- Purpose: the joint at which a robot thumb bends. It connects the thumb's tip to its carrier, and no pin runs through it.
- Datum: the keyhole in the carrier. The tip's keyhole lies 31 mm away, parallel to it.
- Each keyhole is 9.5 mm round and 18 mm long, with a slot 3 mm wide toward the other, and has barbs 0.5 mm high inside. One lip of the carrier's slot is eased at 15°, which leaves that slot 4.4 mm wide at its narrowest.
- The slots' mouths are 17 mm apart.
- Motion: 60° in all, driven by a micro servo with little force to spare.
- Pull along the joint: up to 20 N when that servo stalls.
- Two a year, for dry rooms at 15 to 30 °C.

Without a pin the joint has to fold, and rubber folds through 60° with little force. EPDM sheet 18 mm thick is cut by water jet to a dog-bone outline, so the sheet gives the full length of the keyholes and no mould is needed. A laser would char the rubber and taper so deep a cut.

The web is 3.08 mm thick. Over the free 17 mm, even all 60° to one side stretches its surface by 3.08 × 1.05 / (2 × 17) = 9.5 %, which is mild for rubber. A thicker web would take more of the small servo's force. The 20 N pull spreads over 3.08 × 18 = 55 mm², or 0.36 MPa.

The round ends are 9.58 mm across and cannot pass the slots, of 3 mm in the tip and 4.4 mm in the carrier. The outline is drawn 0.04 mm larger than the keyholes all round, to squeeze the rubber lightly. Water jet and printer can each be off by 0.1 mm a side or more, so the fit may also come out slightly loose. The barbs, 0.5 mm high, still bite then, and keep the rubber from creeping out lengthways.

The model, in build123d:

```python
"""Bend flexure."""

from build123d import *

SQUEEZE = 0.04
THUMB_T = 18.0
KEY_D, KEY_SPAN, BEND_WEB = 9.5, 31.0, 3.0  # the dog-bone section, before the squeeze is added


def dog_bone(web, room=0.0):
    """The section of a flexure, from one keyhole at the origin along x."""
    with BuildSketch() as s:
        with Locations((0, 0), (KEY_SPAN, 0)):
            Circle(KEY_D / 2 + room)
        with Locations((KEY_SPAN / 2, 0)):
            Rectangle(KEY_SPAN, web + 2 * room)
    return s.sketch


with BuildPart() as p:
    extrude(dog_bone(BEND_WEB, SQUEEZE), THUMB_T)

result = p.part
```
